Please design the plate that carries the stepper motor of a small slide and anchors its two guide shafts.

Datum: screw axis, at the face toward the motor.
- Motor: NEMA 23, 57 mm square flange 5 mm thick, pilot 38.1 × 1.6 mm, four 5.2 mm holes on a 47.14 mm square. It weighs 0.7 kg and gives 0.9 N m.
- Base: its end face lies 10 mm from the datum face, 80 mm wide, from 40 to 20 mm below the axis, with M5 threads at x = ±10 and ±30, 30 mm below the axis.
- Shafts: 12 mm g6 at x = ±28, level with the axis. They end 5 mm from the datum face, and each has an M5 thread in its end.
- A 25 mm coupling turns on the axis and reaches 2 mm into the plate. A 26 mm bearing behind it must come out past this plate.

The motor lies flat on the plate, over some of the screws. The machine bed, 40 mm below the axis, must stay clear. Quantity: 2,000 a year.

Since the motor covers part of the face, every other screw head has to be sunk. The shafts are pulled into 5 mm deep sockets by countersunk M5 screws, and the 5 mm of plate left behind each socket holds the cone of the head. The four base screws sit in 5.5 mm counterbores.

The pilot bore is 38.2 mm and goes right through. It centres the motor, clears the coupling and lets the 26 mm bearing out. It leaves 2.9 mm of metal beside each shaft socket.

The motor's four M4 threads also go through the 10 mm plate, so the motor comes off without nuts behind it.

The plate is 80 × 67.5 mm. Its foot ends 0.5 mm above the machine bed, and its top lies 0.5 mm below the motor's. I mill it from 6061-T6 bar, boring the pilot and sockets in one set-up so that motor and shafts share one reference, and black anodise it.

The part in FreeCAD (millimetres):

```python
"""Motor plate. z = 0 is the face that carries the motor: NEMA 23, pilot 38.1 and holes on a 47.14 square."""

import FreeCAD as App
import Part
from FreeCAD import Vector

WIDTH = 80  # as the base
AXIS_HEIGHT = 40  # screw and guide shafts, above the floor
CORNER = 1  # radius at the plate's corners
EDGE = 0.4  # its broken edges
LEAD_IN = 0.5  # chamfer at the bores
CLEARANCE = {3: 3.4, 4: 4.5, 5: 5.5}
PLATE_T = 10  # thickness
MOTOR_PLATE_TOP = 68
PLATE_LIFT = 0.5  # the plate ends above the floor, so that only the base bears on the machine bed
PLATE_SCREW = 5
PLATE_CBORE_D, PLATE_CBORE_DEPTH = 9.5, 5.5
CELL = 20
CELLS_X = [(k - 1.5) * CELL for k in range(4)]
CORE_POINTS = [(x, CELL / 2 - AXIS_HEIGHT) for x in CELLS_X]  # the base's M5 threads, seen from the screw's axis
SHAFT_D, SHAFT_PITCH = 12, 56
SOCKET_DEPTH = 5
SHAFT_SCREW = 5
SHAFT_SCREW_HEAD, SHAFT_SCREW_SUNK = 11.2, 0.2
SHAFT_POINTS = [(-SHAFT_PITCH / 2, 0), (SHAFT_PITCH / 2, 0)]
MOTOR_HOLE_PITCH = 47.14
PILOT_BORE = 38.2
MOTOR_SCREW = 4
MOTOR_POINTS = [(i * MOTOR_HOLE_PITCH / 2, k * MOTOR_HOLE_PITCH / 2) for i, k in ((1, 1), (-1, 1), (-1, -1), (1, -1))]


def bore(d, depth, lead_in=LEAD_IN):
    """The room of a flat-bottomed bore with a chamfered mouth, from z = 0 downward."""
    room = Part.makeCylinder(d / 2, depth, Vector(0, 0, -depth))
    mouth = Part.makeCone(d / 2, d / 2 + lead_in, lead_in, Vector(0, 0, -lead_in))
    return room.fuse(mouth)


def plate_blank(bottom, top, thickness):
    """A plate of the stage's width between two heights above the floor, with the screw's axis as origin."""
    plate = Part.makeBox(WIDTH, top - bottom, thickness, Vector(-WIDTH / 2, bottom - AXIS_HEIGHT, 0))
    plate = plate.makeFillet(CORNER, [e for e in plate.Edges if e.BoundBox.ZLength > thickness / 2])
    return plate.makeChamfer(EDGE, [e for e in plate.Edges if e.BoundBox.ZLength < thickness / 2])


plate = plate_blank(PLATE_LIFT, MOTOR_PLATE_TOP, PLATE_T)

plate = plate.cut(bore(PILOT_BORE, PLATE_T).translated(Vector(0, 0, PLATE_T)))
plate = plate.cut(Part.makeCone(PILOT_BORE / 2 + LEAD_IN, PILOT_BORE / 2, LEAD_IN))

shaft_screw_r = CLEARANCE[SHAFT_SCREW] / 2
sink_r = SHAFT_SCREW_HEAD / 2 + SHAFT_SCREW_SUNK
for x, y in SHAFT_POINTS:
    plate = plate.cut(bore(SHAFT_D, SOCKET_DEPTH).translated(Vector(x, y, PLATE_T)))
    plate = plate.cut(Part.makeCylinder(shaft_screw_r, PLATE_T, Vector(x, y, 0)))
    # 90 degree countersink
    plate = plate.cut(Part.makeCone(sink_r, shaft_screw_r, sink_r - shaft_screw_r, Vector(x, y, 0)))

for x, y in MOTOR_POINTS:
    plate = plate.cut(Part.makeCylinder(MOTOR_SCREW / 2, PLATE_T, Vector(x, y, 0)))

for x, y in CORE_POINTS:
    plate = plate.cut(Part.makeCylinder(CLEARANCE[PLATE_SCREW] / 2, PLATE_T, Vector(x, y, 0)))
    plate = plate.cut(Part.makeCylinder(PLATE_CBORE_D / 2, PLATE_CBORE_DEPTH, Vector(x, y, 0)))

result = plate.removeSplitter()
Part.show(result)
```
